- The hood of a delivery robot is a 3 mm formed plastic shell, lowered over the finished body. Its long slanting side edges tend to stand off. This part draws them in, with no screw to reach.
- Datum: the hood's inner face, at the edge of the black band behind it.
- The band is 2 mm thick, fixed to the body. It laps 10 mm under the hood, and its inner face lies 2.1 mm behind the hood's.
- The part travels with the hood and must find the band's edge by itself as the hood comes down.
- It must not show from outside, nor mark the hood.
- Load: the spring of the plastic shell, no more.
- Two on each side, 1,200 a year. The hood comes off for service.

A wedge does the job. I cut a strip 20 mm wide from 2 mm aluminium and bend it once, by 20 degrees. That makes a flat pad 20 mm long and a leg of the same length.

The pad is bonded to the hood's inside, so nothing shows. The leg leaves the hood's face at 20 degrees, and its tip stands 20 × sin 20° = 6.8 mm off. The band's 2 mm edge therefore enters a mouth with more than 4 mm to spare.

As the hood comes down, the gap closes. The edge meets the leg about 6 mm from the bend, where the gap is down to the band's depth, and the hood is drawn against the band. Lifting the hood frees it again.

The pad gives 20 × 20 = 400 mm² of bond, ample for the spring of a thin shell. All four clips are alike, for either side.

The model, in CadQuery:

```python
"""Flank clip. Bonded inside the hood; as the hood comes down, its leg draws the flank against the band.

The origin is the middle of the pad's bonded face, about 16 mm from the band's edge. +z points out through the hood, and the leg runs toward -y, behind the band.
"""

import math
import cadquery as cq

CLIP_W = 20
CLIP_PAD = 20
CLIP_LEG = 20
CLIP_FLARE = 20
SHEET_T = 2


def polar(radius, angle):
    return radius * math.cos(math.radians(angle)), radius * math.sin(math.radians(angle))


reach, drop = polar(CLIP_LEG, CLIP_FLARE)
across, along = polar(SHEET_T, CLIP_FLARE)
bend = -CLIP_PAD / 2
inner_bend = bend + SHEET_T * math.tan(math.radians(CLIP_FLARE / 2))

clip = (
    cq.Workplane("YZ")
    .polyline([
        (CLIP_PAD / 2, 0),
        (bend, 0),
        (bend - reach, -drop),
        (bend - reach + along, -drop - across),
        (inner_bend, -SHEET_T),
        (CLIP_PAD / 2, -SHEET_T),
    ])
    .close()
    .extrude(CLIP_W / 2, both=True)
)

# the inside radius of the bend is the sheet's thickness
clip = clip.edges(cq.selectors.NearestToPointSelector((0, bend, 0))).fillet(2 * SHEET_T)
clip = clip.edges(cq.selectors.NearestToPointSelector((0, inner_bend, -SHEET_T))).fillet(SHEET_T)

result = clip
```
